- A bearing housing used twice in a pressing machine: once for a tilting column, once for a turning head.
- Both turn on a 20 mm shaft in two flanged bushes, one from each end: 23 mm outside, 15 mm deep, with a flange 30 mm across and 1.5 mm thick.
- Column: the hub crosses a steel tube 80 mm wide with 2 mm walls. The thrust faces outside the flanges are 86 mm apart.
- Head: the hub joins two 12 mm steel plates, 80 mm over their outer faces. The thrust faces are 85.8 mm apart.
- The holes in tube and plates will be cut to suit the hub.
- Load: about 1.5 kN across the column's shaft when pressing.
- 300 a year in all.

One length has to suit both places. Two flanges take 3 mm, so a hub of 82.6 mm leaves 0.4 mm of end play in the column and 0.2 mm in the head. It stands 1.3 mm proud of the tube or plates on each side, which keeps the flanges clear of them.

The hub gets welded in, so it is S235, turned from bar. The outside is 32 mm: with its edges broken by 0.5 mm, the end face is still 31 mm across and backs the 30 mm flange right out to its rim. That leaves a 4.5 mm wall round the bore, a sound section to weld to thin tube.

The bore is 23 mm right through. Welding pulls it out of true, so it is turned to 22.7 mm at first and reamed to 23 H7 once the hub is welded in; then both bushes share one line. The model shows the finished bore. Under 1.5 kN each carries about 750 N on the 20 × 13.5 mm that the bore backs behind its chamfer, which is 2.8 MPa.

Each end of the bore has a 45° chamfer, 26 mm across. Sharp ends would shave the bushes as they are pressed in, and hold each flange off its seat by the radius under it, where the head has only 0.2 mm to spare. The flange still rests on a ring 2 mm wide.

The model, in CadQuery:

```python
"""Hub."""

import cadquery as cq

CHEEK_X = 43

HUB_L = 2 * CHEEK_X - 3.4

d, bore = 32, 23
edge = 0.5
lead = 1.5  # clears the radius under each bush's flange

result = (
    cq.Workplane("XY")
    .cylinder(HUB_L, d / 2)
    .edges("%CIRCLE")
    .chamfer(edge)
    .faces(">Z")
    .workplane(origin=(0, 0, 0))
    .hole(bore)
    .edges("%CIRCLE")
    .edges(cq.selectors.RadiusNthSelector(0))
    .chamfer(lead)
)
```
